- Painted front of a wide washstand drawer; 200 a year, in a humid room.
- Datums: centre line, the cupboard doors' face plane, and the rail on which the drawer slides.
- Opening: 660 mm wide and 105 mm high. The rail above bows 26 mm forward of the door plane over that width, and the front should follow it.
- Drawer sides: 12 mm thick, outer faces ±323.5 mm from centre. The rest of the box starts 20 mm behind the plane.
- Box bottom: 6 mm thick, 13 mm up. Two dividers, 12 mm thick and 76 mm high, stand on it ±106 mm from centre.
- Stops: two strips, 324 to 330 mm from centre and 16 mm high, end 7.5 mm behind the plane.
- Two turned knobs on 4 × 50 mm screws. Pull up to 50 N, perhaps on one knob. At full travel 124.5 mm of drawer is still guided, with a friction of 0.2.

The bow makes this piece 46 mm thick in the middle and about 20 mm at its ends. At this volume a former for bent layers doesn't pay, so it is routed from a thick pine blank. The back stays flat, which gives the joints a true face.

It is 658 mm wide and 103.5 mm high. Its height can swell by about 1 mm, and 1.5 mm is free above. A bead 8 mm high stands 2.5 mm proud along the lower edge.

Four dovetail sockets at each end lock the sides against the pull and don't show from the front. Grooves 5 mm deep take the bottom and dividers. Beyond the sides the ends are cut back to thin lips that meet the stops.

The knobs stand 226 mm from centre. A pull on one wedges the drawer only above 124.5 / (2 × 226) = 0.28, well over 0.2. Their screw holes run square to the bow and are countersunk at the back.

The part in CadQuery (millimetres):

```python
"""Drawer front."""

from math import asin, cos, radians, sin, tan
import cadquery as cq

WIDTH = 700
HEIGHT = 724
STOCK, PLY = 20, 6
FIT, ROOM = 0.2, 0.5  # play between glued cheeks, and at sawn ends and sliding edges
INNER = WIDTH / 2 - STOCK
RELIEF_R = 3  # corner radius of the dividers' grooves, and the room above the dividers
BOW = 26
BOW_R = (INNER**2 + BOW**2) / (2 * BOW)
BOW_Y = BOW_R - BOW
TOP_T = 18
CASE_H = HEIGHT - TOP_T
RAIL_T = 22
DRAWER_Z = 579
RAIL_Z = (DRAWER_Z - RAIL_T, CASE_H - RAIL_T)
GUIDE_T = 6
LARGE_SCREW = 4
LARGE_CLEAR = 4.2
DRAWER_W, DRAWER_PLAY, BEAD_H, BEAD_RISE = 2 * INNER - 2, 1.5, 8, 2.5
DRAWER_H = RAIL_Z[1] - DRAWER_Z - DRAWER_PLAY
KNOB_X = 226
KNOB_Z = 55
KNOB_SCREW_L = 50
KNOB_SCREW_IN = 16.5
KNOB_SINK = 1.5
KNOB_TURN = asin(KNOB_X / BOW_R)
BOX_T, HOUSING_D, BOTTOM_Z, DIVIDER_H = 12, 5, 13, 76
TAIL_W, TAIL_L, TAIL_ANGLE, TAIL_PITCH, TAILS = 14, 12, 82, 24, 4
TAIL_Z = [DRAWER_H / 2 + (k - (TAILS - 1) / 2) * TAIL_PITCH for k in range(TAILS)]
BOX_OUT = INNER - GUIDE_T - ROOM
BOX_X = BOX_OUT - BOX_T
LIP_Y = STOCK - TAIL_L - ROOM  # the front's rebated ends stop against the guides
BAY = (2 * BOX_X - 2 * BOX_T) / 3
DIVIDER_X = (BAY + BOX_T) / 2


def block(x, y, z):
    """A box between two values on each axis."""
    size = [abs(b - a) for a, b in (x, y, z)]
    return cq.Workplane("XY", origin=(min(x), min(y), min(z))).box(*size, centered=False)


def dovetail_socket(width):
    """Open toward +X, and ending in the cutter's cone."""
    wide = width / 2
    narrow = wide - TAIL_L / tan(radians(TAIL_ANGLE))
    slot = (
        cq.Workplane("ZY")
        .polyline([(-wide, 0), (wide, 0), (narrow, TAIL_L), (-narrow, TAIL_L)])
        .close()
        .extrude(-BOX_T)
    )
    cone = (
        cq.Workplane("XY")
        .polyline([(0, 0), (wide, 0), (narrow, TAIL_L), (0, TAIL_L)])
        .close()
        .revolve(360, (0, 0), (0, 1))
    )
    return slot.union(cone)


def knob_screw_plane(s):
    """Where a knob screw's countersink starts, KNOB_SINK behind the head; square to the bow."""
    r = BOW_R + KNOB_SCREW_IN - KNOB_SCREW_L - KNOB_SINK
    return cq.Plane(
        origin=(s * r * sin(KNOB_TURN), BOW_Y - r * cos(KNOB_TURN), KNOB_Z),
        xDir=(0, 0, 1),
        normal=(-s * sin(KNOB_TURN), cos(KNOB_TURN), 0),
    )


# The drawer front in section: radius from the bow's centre, and height
inner = BOW_R - BOW - STOCK - 1
front = (
    cq.Workplane("XZ", origin=(0, BOW_Y, 0))
    .moveTo(BOW_R, BEAD_H)
    .lineTo(BOW_R, DRAWER_H)
    .lineTo(inner, DRAWER_H)
    .lineTo(inner, 0)
    .lineTo(BOW_R, 0)
    .threePointArc((BOW_R + BEAD_RISE, BEAD_H / 2), (BOW_R, BEAD_H))
    .close()
    .revolve(360, (0, 0), (0, 1))
    .intersect(block((-DRAWER_W / 2, DRAWER_W / 2), (-2 * BOW, STOCK), (-1, DRAWER_H + 1)))
)

housing_y = (STOCK - HOUSING_D, STOCK)
front = front.cut(
    block((-DRAWER_W / 2, DRAWER_W / 2), housing_y, (BOTTOM_Z, BOTTOM_Z + PLY + ROOM))
)
for x in (-DIVIDER_X, DIVIDER_X):
    half = (BOX_T + FIT) / 2
    housing = block(
        (x - half, x + half), housing_y, (BOTTOM_Z, BOTTOM_Z + PLY + DIVIDER_H + RELIEF_R)
    )
    front = front.cut(housing.edges("|Y").fillet(RELIEF_R))

socket = dovetail_socket(TAIL_W)
for s in (-1, 1):
    front = front.cut(block((s * BOX_OUT, s * INNER), (LIP_Y, STOCK), (0, DRAWER_H)))
    turned = socket.rotate((0, 0, 0), (0, 1, 0), 90 - 90 * s)
    for z in TAIL_Z:
        front = front.cut(turned.translate((s * (BOX_X + HOUSING_D), STOCK - TAIL_L, z)))
    front = (
        front.copyWorkplane(cq.Workplane(knob_screw_plane(s)))
        .pushPoints([(0, 0)])
        .cskHole(LARGE_CLEAR, 2 * (LARGE_SCREW + KNOB_SINK), 90)
    )

result = front
```
